- Interrupts two slotted optical switches, so that a lift's controller knows the ends of its travel.
- Datum: the lower of two M3 threads in the moving carriage, with the lift at zero. Heights go up, distances toward the switches (mm).
- The carriage's mounting face is flat and upright, 8.5 wide, centred on the threads. The second thread is at height 12.
- Switches, fixed: light beams at heights −28.2 and 12.2. Their slots are 5 wide, centred 0.5 in front of the mounting face; the mouth is at distance 8.25 and the floor at 14.75.
- The carriage meets its stops at 32 down and 4 up. Each switch must trip 0.8 earlier.
- No load; moves at 50 mm/s. Clean, dry air.
- 300 needed each year.

This is a flat piece with no load, so it is laser-cut from 1 mm stainless 304 and tumbled; no bend is needed, because the slots lie right in front of the mounting face. At 1 thick it runs in the middle of the slot with 2 free on each side.

The trip points fix the vane's edges. The lower switch must act at 31.2 down: −28.2 + 31.2 = 3. The upper one must act at 3.2 up: 12.2 − 3.2 = 9. So the vane is 6 high, from 3 to 9.

Its tip reaches 13.25, which is 5 into the slot and 1.5 short of the floor. The foot is as wide as the carriage's face, 8.5, and 22 high, with two 3.4 holes for the screws. Corners are rounded 0.8.

The part in CadQuery (millimetres):

```python
"""Flag, drawn flat: heights run along y, and the switches lie toward -x. The datum, the lower thread, is at x = -47.75, y = 125."""

import cadquery as cq

SHEET = 1
RAIL_X = -68
BLOCK_H = 16
LEG_T = 8.5
VANE_Z = (128, 134)
VANE_TIP = -61
FLAG_SCREWS_Z = (125, 137)
LEG_X = RAIL_X + BLOCK_H
CLEAR = {2: 2.4, 2.5: 2.9, 3: 3.4, 4: 4.5, 5: 5.5, 6: 6.6}

LEG_MID = LEG_X + LEG_T / 2

flag = (
    cq.Workplane("XY")
    .polyline(
        [
            (LEG_X, FLAG_SCREWS_Z[0] - 5),
            (LEG_X + LEG_T, FLAG_SCREWS_Z[0] - 5),
            (LEG_X + LEG_T, FLAG_SCREWS_Z[1] + 5),
            (LEG_X, FLAG_SCREWS_Z[1] + 5),
            (LEG_X, VANE_Z[1]),
            (VANE_TIP, VANE_Z[1]),
            (VANE_TIP, VANE_Z[0]),
            (LEG_X, VANE_Z[0]),
        ]
    )
    .close()
    .extrude(SHEET)
    .edges("|Z")
    .fillet(0.8)
    .faces(">Z")
    .workplane(origin=(0, 0, 0))
    .pushPoints([(LEG_MID, z) for z in FLAG_SCREWS_Z])
    .hole(CLEAR[3])
)

result = flag
```
